The controls of a mug press sit in a box on its base plate. Design the main shell: one side wall, top, operating face and front. A separate end wall, welded in, closes the other side, and a flat rear cover of 110 x 117 mm closes the back.

Datum: middle of the rear bottom edge; x forward, y towards the separate wall, z up, in mm.

- 2.9 mm tapping screws come up through the base at (20, -46.5), (85, -46.5), (102, -33) and (102, 33), and through the cover at y = -46.5, z = 23 and 105.
- A circuit board, 80 x 66, hangs behind the operating face on four clinched standoffs at 70 x 56. From its centre, the display (51 x 20) is 14 higher, four keys at 16 pitch are 8 lower, and a lamp is 32 towards the folded wall (-y), level with the display.
- A film of 94 x 84 covers that face.
- The heater's M20 socket, 19 across flats, sits in the front at y = 15, z = 17, and must not turn.
- Mains inside; an M4 earth stud on the separate wall earths the shell through the welds. The user stands in front. 3,000 a year.

A standing user reads a sloping face best, and the film needs 84 mm of it. Falling at 52° from a top 45 mm deep to the front at 110 mm, the slope is about 105 mm long. It leaves a front 34 mm high, enough for the socket.

Wall, top, slope and front are folded from one blank of 1 mm DC01 steel, laser cut first so that every opening is made in the flat. Earthed steel suits a mains box. The bends have a 1 mm inside radius, with reliefs where they meet.

Returns 14 mm wide along the wall's rear and bottom edges, and one 80 mm wide under the front, take the tapping screws in 2.2 mm pilot holes. No screw shows on the operating face.

The socket's hole has two flats, 19.2 mm apart, that keep it from turning. Key holes are 14 mm wide, and the standoffs press into 4.2 mm holes. The far edge stays open for the separate wall, and the shell is powder coated after that is welded in.

CAD program (CadQuery, mm):

```python
"""Case. Near wall, top, slope, front and its return, folded from one blank."""

import cadquery as cq
from math import cos, radians, sin, tan

BOX_W = 110
BOX_H = 117
BOX_TOP = 45
SLOPE = 52
BOX_D = 110
SHEET, BEND_R, RETURN, SEAM, RELIEF = 1, 1, 14, 0.2, 1
FRONT_H = BOX_H - (BOX_D - BOX_TOP) * tan(radians(SLOPE))
CORNER, FOOT_END = BEND_R + SHEET, BOX_D - 4
KNEE = BOX_TOP - CORNER * tan(radians(SLOPE / 2))  # where the top begins to bend down
BOX_SCREW_Y, COVER_SCREW_Z, BOX_SCREW_X, PILOT = 46.5, (23, 105), (20, 85), 2.2
SILL_W, SILL_SCREWS = 80, [(102, -33), (102, 33)]  # the front's return, screwed to the base
SOCKET = (15, 17)
SOCKET_D = 20
SOCKET_FLATS = 19
PANEL_PLAY = 0.2
POST_D = 4.2
POSTS = (70, 56)
DISPLAY, WINDOW, KEYS, KEY_HOLE = (0, 14), (51, 20), [(x, -8) for x in (-24, -8, 8, 24)], 14
LAMP, LAMP_HOLE = (-32, 14), 4
PANEL = cq.Plane(
    origin=((BOX_TOP + BOX_D) / 2, 0, (BOX_H + FRONT_H) / 2),
    xDir=(0, 1, 0),
    normal=(sin(radians(SLOPE)), 0, cos(radians(SLOPE))),
)


def posts():
    return [(sx * POSTS[0] / 2, sy * POSTS[1] / 2) for sx in (-1, 1) for sy in (-1, 1)]


def keyed(d, flats, play=0):
    """The section of a panel part with two flats or, with play, its hole."""
    return cq.Sketch().circle((d + play) / 2).rect(2 * d, flats + play, mode="i")


def slope_x(z):
    return BOX_TOP + (BOX_H - z) / tan(radians(SLOPE))


def wall_edge(high):
    """The front edge of a side wall, from under its top bend down to its bottom bend."""
    notch, low = high - CORNER - RELIEF, CORNER + RELIEF
    return [(KNEE - RELIEF, notch), (slope_x(notch), notch), (BOX_D, FRONT_H), (BOX_D, low), (FOOT_END, low)]


def side_wall(high, reach):
    """A wall on the -y side, with returns at the rear and the bottom, and a top flange of that reach."""
    y = -BOX_W / 2
    wall = (
        cq.Workplane("YZ", origin=(CORNER, 0, 0))
        .moveTo(y + reach, high)
        .lineTo(y + CORNER, high)
        .tangentArcPoint((-CORNER, -CORNER))
        .lineTo(y, CORNER)
        .tangentArcPoint((CORNER, -CORNER))
        .lineTo(y + RETURN, 0)
        .lineTo(y + RETURN, SHEET)
        .lineTo(y + CORNER, SHEET)
        .tangentArcPoint((-BEND_R, BEND_R))
        .lineTo(y + SHEET, high - CORNER)
        .tangentArcPoint((BEND_R, BEND_R))
        .lineTo(y + reach, high - SHEET)
        .close()
        .extrude(BOX_D)
    )
    outline = (
        cq.Workplane("XZ")
        .polyline([(0, 0), (0, high), (KNEE - RELIEF, high), *wall_edge(high), (FOOT_END, 0)])
        .close()
        .extrude(BOX_W, both=True)
    )
    rear = (
        cq.Workplane("XY", origin=(0, 0, CORNER + RELIEF))
        .moveTo(0, y + RETURN)
        .lineTo(0, y + CORNER)
        .tangentArcPoint((CORNER, -CORNER))
        .lineTo(2 * CORNER, y)
        .lineTo(2 * CORNER, y + SHEET)
        .lineTo(CORNER, y + SHEET)
        .tangentArcPoint((-BEND_R, BEND_R))
        .lineTo(SHEET, y + RETURN)
        .close()
        .extrude(high - 2 * (CORNER + RELIEF))
    )
    rear_holes = (
        cq.Workplane("YZ")
        .pushPoints([(-BOX_SCREW_Y, z) for z in COVER_SCREW_Z])
        .circle(PILOT / 2)
        .extrude(SHEET)
    )
    bottom_holes = (
        cq.Workplane("XY")
        .pushPoints([(x, -BOX_SCREW_Y) for x in BOX_SCREW_X])
        .circle(PILOT / 2)
        .extrude(SHEET)
    )
    return wall.intersect(outline).union(rear).cut(rear_holes).cut(bottom_holes)


def on_bend(centre, r, angle):
    """A point on a bend of the front, at that angle from the vertical."""
    return (centre[0] + r * sin(radians(angle)), centre[1] + r * cos(radians(angle)))


wall, socket_hole = side_wall(BOX_H, BOX_W), keyed(SOCKET_D, SOCKET_FLATS, PANEL_PLAY)

top = cq.Workplane("XY").box(KNEE, BOX_W - CORNER, SHEET, centered=False).translate((0, CORNER - BOX_W / 2, BOX_H - SHEET))

# centres of the bends above and below the slope
upper = (KNEE, BOX_H - CORNER)
lower = (BOX_D - CORNER, FRONT_H - CORNER * tan(radians(45 - SLOPE / 2)))
front = (
    cq.Workplane("XZ", origin=(0, BOX_W / 2, 0))
    .moveTo(*on_bend(upper, CORNER, 0))
    .threePointArc(on_bend(upper, CORNER, SLOPE / 2), on_bend(upper, CORNER, SLOPE))
    .lineTo(*on_bend(lower, CORNER, SLOPE))
    .threePointArc(on_bend(lower, CORNER, (SLOPE + 90) / 2), on_bend(lower, CORNER, 90))
    .lineTo(BOX_D, 0)
    .lineTo(BOX_D - SHEET, 0)
    .lineTo(*on_bend(lower, BEND_R, 90))
    .threePointArc(on_bend(lower, BEND_R, (SLOPE + 90) / 2), on_bend(lower, BEND_R, SLOPE))
    .lineTo(*on_bend(upper, BEND_R, SLOPE))
    .threePointArc(on_bend(upper, BEND_R, SLOPE / 2), on_bend(upper, BEND_R, 0))
    .close()
    .extrude(BOX_W - SHEET - SEAM)
)

sill_gap = cq.Workplane("XY", origin=(BOX_D, 0, 0)).box(
    2 * CORNER, SILL_W + 2 * RELIEF, CORNER + RELIEF, centered=(True, True, False)
)
sill = (
    cq.Workplane("XZ")
    .moveTo(BOX_D, CORNER + RELIEF)
    .lineTo(BOX_D, CORNER)
    .tangentArcPoint((-CORNER, -CORNER))
    .lineTo(BOX_D - RETURN, 0)
    .lineTo(BOX_D - RETURN, SHEET)
    .lineTo(BOX_D - CORNER, SHEET)
    .tangentArcPoint((BEND_R, BEND_R))
    .lineTo(BOX_D - SHEET, CORNER + RELIEF)
    .close()
    .extrude(SILL_W / 2, both=True)
)
sill_holes = cq.Workplane("XY").pushPoints(SILL_SCREWS).circle(PILOT / 2).extrude(SHEET)

case = wall.union(top).union(front).cut(sill_gap).union(sill).cut(sill_holes)
case = (
    case.copyWorkplane(cq.Workplane(PANEL))
    .pushPoints([DISPLAY])
    .rect(*WINDOW)
    .pushPoints(KEYS)
    .circle(KEY_HOLE / 2)
    .pushPoints([LAMP])
    .circle(LAMP_HOLE / 2)
    .pushPoints(posts())
    .circle(POST_D / 2)
    .cutBlind(-SHEET)
)
case = (
    case.copyWorkplane(cq.Workplane(cq.Plane(origin=(BOX_D, *SOCKET), xDir=(0, 0, -1), normal=(1, 0, 0))))
    .placeSketch(socket_hole)
    .cutBlind(-SHEET)
)

result = case
```
